The front of our show rover is a row of upright glowing ribs. This one fills six places with a single shape. Measure outward from the end wall's face and up from the floor.

The wall has slots 2.8 mm wide, from 12 to 100 mm up. Behind it, two 3 mm rods cross at heights 22 and 90, 7.5 mm inside the face. A strip of LEDs 5 mm wide faces the rib 12.3 mm inside, at height 56. A cover lies above: at the lowest of the six places its underside falls from 143 mm at the wall to 119 mm at 118 mm out. At 98 mm out it has two springy teeth for each rib, 2.44 mm apart, to pinch the rib's top. They reach down to 118.8 mm at the two outermost places, and to 123.5 mm at the other four.

Rising ground needs at least 30 mm of height under the rib at 110 mm out. A hand may push the tip sideways with 10 N. 30 a year.

The edge has to glow, so the rib is clear acrylic, 2.5 mm thick. Laser cutting gives the whole outline in one pass. The thickness leaves 0.3 mm of play in the slot and is pinched by 0.06 mm where the teeth reach it, which stops a rattle there. Sheet can be a tenth off its nominal thickness, so use sheet that measures 2.5 to 2.7 mm.

The root goes 12 mm through the wall and has two 3.4 mm holes for the rods, so no screw shows. Between the holes two pockets leave a tongue 14 mm high, opposite the LEDs and 0.3 mm from them. The light enters there.

The top edge runs straight from 142 to 118 mm. It is 1 mm below the lowest cover height of the six places at both ends, and up to about 3.5 mm below it between them, so one shape fits under the cover at all six. The lower edge is level for 45 mm, then rises toward 40 mm near the tip, which keeps the ground room.

With the lengths in the brief, the teeth hold only two of the six ribs. At 98 mm out the top edge is at 142.1 - 23.9 x 98 / 118 = 122.3 mm. The outermost teeth grip 3.4 mm of it, but at the other four places they end 1.2 mm above it, and those ribs can rattle. A shared shape can't rise to meet them, as the cover's underside at the outermost places is at about 124 mm there. So the cover's designer is asked to make the teeth at these four places 5 mm longer, down to 118.5 mm, where they grip 3.8 mm of this rib.

The weakest section runs through the rod holes, where 26.8 mm of height is left besides the free tongue. With 10 N sideways at 118 mm it sees at most 1180 / 28 = 42 MPa, even without the teeth. Acrylic breaks near 70.

The model, in FreeCAD:

```python
"""Nose rib main."""

import math

import FreeCAD as App
import Part
from FreeCAD import Vector

PIVOT_Z = 178
BLOCK_H = 36
RAIL_TOP = 308
FLOOR_Z = PIVOT_Z - BLOCK_H / 2
FLOOR_X = 172
SKIN = 2
DECK_SECTION = [(0, -8), (34, -8), (48, 0), (80, 0), (116, -26)]
NOSE_SECTION = [(0, -25), (25, -25), (40, -22), (66, -22), (112, -50)]
DECK_FRONT = 170
NOSE_X = 298
COMB_T = 2
COMB_BAR = 10
COMB_FACE = FLOOR_X + COMB_T
COMB_SLOT = (12, 100)  # heights over the floor
RIB_RODS_Z, RIB_ROD_X, RIB_ROD_D = (22, 90), -7.5, 3
LED_Z = 56
RIB_T = 2.5
RIB_PITCH = 15
RIB_PLACES = {"centre": (-1, 0, 1), "inner": (-2, 2), "main": (-5, -4, -3, 3, 4, 5), "outer": (-6, 6)}
NOSE_RAKE = 6
NOSE_CHIN = (45, 40)  # where the nose starts to rise, and how high
NOSE_RIB_TIPS = {"centre": 295, "inner": 294, "main": 292, "outer": 286}
SIDES = (-1, 1)


def outline(points):
    """A closed face through (x, y) corners; (x, y, r) is a rounded corner."""
    corners = [Vector(p[0], p[1], 0) for p in points]
    arcs, ends = [], []
    for i, p in enumerate(points):
        corner = corners[i]
        if len(p) == 2:
            arcs.append(None)
            ends.append((corner, corner))
            continue
        r = p[2]
        back = (corners[i - 1] - corner).normalize()
        ahead = (corners[(i + 1) % len(corners)] - corner).normalize()
        half = back.getAngle(ahead) / 2
        start = corner + back * (r / math.tan(half))
        end = corner + ahead * (r / math.tan(half))
        middle = corner + (back + ahead).normalize() * (r / math.sin(half) - r)
        arcs.append(Part.Arc(start, middle, end).toShape())
        ends.append((start, end))
    edges = []
    for i, arc in enumerate(arcs):
        if arc:
            edges.append(arc)
        edges.append(Part.LineSegment(ends[i][1], ends[(i + 1) % len(ends)][0]).toShape())
    return Part.Face(Part.Wire(edges))


def prism(points, depth):
    return outline(points).extrude(Vector(0, 0, depth))


def holes(d, places, depth):
    return [Part.makeCylinder(d / 2, depth, Vector(*at)) for at in places]


def height(section, y):
    (y0, z0), (y1, z1) = next((a, b) for a, b in zip(section, section[1:]) if abs(y) <= b[0])
    return z0 + (z1 - z0) * (abs(y) - y0) / (y1 - y0)


def between(root, tip, share):
    return [(a + (c - a) * share, b + (d - b) * share) for (a, b), (c, d) in zip(root, tip)]


def cover_height(root, tip, section, x, y):
    return height(between(DECK_SECTION, section, (x - root) / (tip - root)), y)


def rib_top(root, tip, section, x, faces):
    return round(min(cover_height(root, tip, section, x, y) for y in faces) + RAIL_TOP - FLOOR_Z - SKIN - 1, 1)


def nose_edge(kind, faces):
    tip = NOSE_RIB_TIPS[kind]
    first, last = (rib_top(DECK_FRONT, NOSE_X, NOSE_SECTION, x, faces) for x in (COMB_FACE, tip))
    return [(0, 0), (NOSE_CHIN[0], 0, 20), (tip - COMB_FACE - NOSE_RAKE, NOSE_CHIN[1], 20), (tip - COMB_FACE, last, 2), (0, first)]


kind = "main"

low, high, root = COMB_SLOT[0] + 0.2, COMB_SLOT[1] - 0.2, -COMB_T - COMB_BAR
faces = [k * RIB_PITCH + s * RIB_T / 2 for k in RIB_PLACES[kind] for s in SIDES]
part = prism([(0, high), (root, high, 1), (root, low, 1), (0, low), *nose_edge(kind, faces)], RIB_T)
cuts = holes(RIB_ROD_D + 0.4, [(RIB_ROD_X, y, 0) for y in RIB_RODS_Z], RIB_T)
for a, b in ((RIB_RODS_Z[0] + 7, LED_Z - 7), (LED_Z + 7, RIB_RODS_Z[1] - 7)):  # the tongue between them takes the light in
    cuts.append(prism([(root, a), (-COMB_T - 0.5, a, 3), (-COMB_T - 0.5, b, 3), (root, b)], RIB_T))

result = part.cut(cuts)
Part.show(result)
```
